A spray gun's paint valve is a needle that closes the nozzle from inside. Design the needle. Positions are in mm behind the nozzle's tip, with the valve shut.

- Nozzle: orifice 1.5 across and 2 long, then a 60 degree seat that widens to 3.4
- Body: clearance bore 3.3; packing bore 3.03, from 38.7 to 44.6
- Hollow valve stem: bore 3.4, from 69.5 to 121.5
- Brass collar: front face at 123, with a blind hole 2.00 across and 8 deep. The stem pushes this face back to open the valve; the face's place sets how far air leads paint
- A spring pushes the collar forward with 18 to 25 N
- Lift 0 to 3.5, and the paint should grow gradually with it
- Paint at 2 bar, water- or solvent-based
- Quantity: 8,000 a year

Paint wets the needle and a packing rubs on it, so it is stainless steel 303, turned from rod, ground and passivated. The shank is 3 mm, which leaves 0.03 mm in the packing before that is tightened. As a pinned column 123 mm long it would buckle only at about 500 N, far above the spring's 25 N.

A 60 degree cone matches the nozzle's seat. Ahead of it a slim point tapers from 1.44 to 1.2 mm and fills the orifice, so the passage opens gradually as the needle draws back.

At the rear a peg of 2.03 mm, 6 mm long, is pressed into the collar's 2.00 mm hole up to a shoulder at 123 mm. The shoulder fixes the air's lead and carries the spring's push. The press fit only has to draw the needle back against the packing's drag. The peg's last millimetre tapers to 1.9 mm to start it in the hole.

The model, in OpenSCAD:

```openscad
// Needle.

$fn = 96;

PLAY = 0.06;
RAMP = 0.5 / tan(30);
NOZZLE_BORE = 1.5;
NOZZLE_LAND = 2;
NEEDLE_D = 3;
NEEDLE_TIP_D = 1.2;
AIR_LEAD = 1.5;
COLLAR_BORE = 2;
COLLAR_GRIP = 0.03;
PEG_L = 6;
STEM_X = 69.5;
STEM_L = 52;
NEEDLE_TAPER = NOZZLE_LAND + (NEEDLE_D - NOZZLE_BORE) * RAMP;
NEEDLE_TIP = [
    [0, NEEDLE_TIP_D],
    [NOZZLE_LAND - PLAY * RAMP, NOZZLE_BORE - PLAY],
    [NEEDLE_TAPER, NEEDLE_D]
];
COLLAR_X = STEM_X + STEM_L + AIR_LEAD;
NEEDLE_L = COLLAR_X + PEG_L;
NEEDLE_PEG = [
    [COLLAR_X, NEEDLE_D],
    [COLLAR_X, COLLAR_BORE + COLLAR_GRIP],
    [NEEDLE_L - 1, COLLAR_BORE + COLLAR_GRIP],
    [NEEDLE_L, COLLAR_BORE - 0.1]
];

// Revolves a profile of [x, diameter] about the x axis.
module turned(points) {
    rotate([0, 90, 0])
        rotate_extrude()
            polygon([
                [0, points[0][0]],
                for (p = points) [p[1] / 2, p[0]],
                [0, points[len(points) - 1][0]]
            ]);
}

module needle() {
    turned(concat(NEEDLE_TIP, NEEDLE_PEG));
}

needle();
```
